- Function: upright on a scrubbing deck, to which the deck's two lifting links are pivoted on one side. The deck has one at each side.
- Datum: the deck plate's top, at the middle of a slot 40.3 x 6.3 mm that runs fore and aft. The plate is 4 mm thick.
- Pivots: shoulder screws with M8 threads, one above the other at 48.4 and 138.4 mm. The links lie on the outer side; a jam nut fits on the inner side.
- A chassis plate comes down to 175 mm above the deck when the deck is fully raised.
- Loads: up to 600 N fore and aft at each pivot, in opposite directions; 100 N sideways.
- The deck shakes at 2,200 rpm and is always wet.
- Yearly need: 120.

The two pivots must stay exactly 90 mm apart, or the deck won't stay parallel. Drilling both holes in one flat plate settles that. The cheek is laser-cut from 6 mm S235, tapped M8, welded to the deck and coated with it. Against the shaking, a nut jams each screw on the far side of the thread.

A tab 40 mm long sits in the deck's slot and places the cheek before welding. It goes 3.5 mm deep into the 4 mm plate, so it doesn't stand out below.

The foot is 100 mm long and the plate tapers to 28 mm at the top, 154 mm up, which stays clear of the chassis. At the lower pivot it is about 80 mm wide; 600 N acting 90 mm higher gives some 8 MPa. Sideways it is weaker: 100 N at the top pivot makes 23 MPa at the foot.

The outline is symmetrical, so the same piece serves both sides.

CAD program (FreeCAD, mm):

```python
"""Deck cheek. z = 0 is the deck's top; x = 0 is one face of the cheek, 3 mm beside the slot's middle."""

import math
import FreeCAD as App
import Part
from FreeCAD import Vector

RIGHT = Vector(1, 0, 0)
PLATE = 4
RAIL_T = 6
TAB_L = 40
PAD_Z = 45
PREP_T, BACKER_T, GRIP_T, DRIVER_T, BUFFER_H = 7, 20, 2, 6, 40
DRIVER_Z = PAD_Z + PREP_T + BACKER_T + GRIP_T
DECK_Z = DRIVER_Z + DRIVER_T + BUFFER_H
DECK_TOP = DECK_Z + PLATE
LIFT_ZS = (155, 245)
LIFT_L = 200
LIFT_ANGLE = 5
CHEEK_ZS = [z + LIFT_L * math.sin(math.radians(LIFT_ANGLE)) for z in LIFT_ZS]


def both_sides(corners):
    return [*corners, *((-c[0], *c[1:]) for c in corners[::-1])]


top = CHEEK_ZS[1] - DECK_TOP
# corners (y, z) or (y, z, radius)
corners = both_sides([(TAB_L / 2, 0.5 - PLATE), (TAB_L / 2, 0), (50, 0), (50, 12, 10), (14, top + 16, 14)])
points = [Vector(0, c[0], c[1]) for c in corners]
cheek = Part.Face(Part.makePolygon(points + points[:1])).extrude(RIGHT * RAIL_T)

for radius in (10, 14):
    middles = [Vector(RAIL_T / 2, c[0], c[1]) for c in corners if len(c) > 2 and c[2] == radius]
    edges = [e for e in cheek.Edges if any(e.CenterOfMass.distanceToPoint(m) < 0.01 for m in middles)]
    cheek = cheek.makeFillet(radius, edges)

for z in CHEEK_ZS:
    cheek = cheek.cut(Part.makeCylinder(8 / 2, RAIL_T + 2, Vector(-1, 0, z - DECK_TOP), RIGHT))

result = cheek
Part.show(result)
```
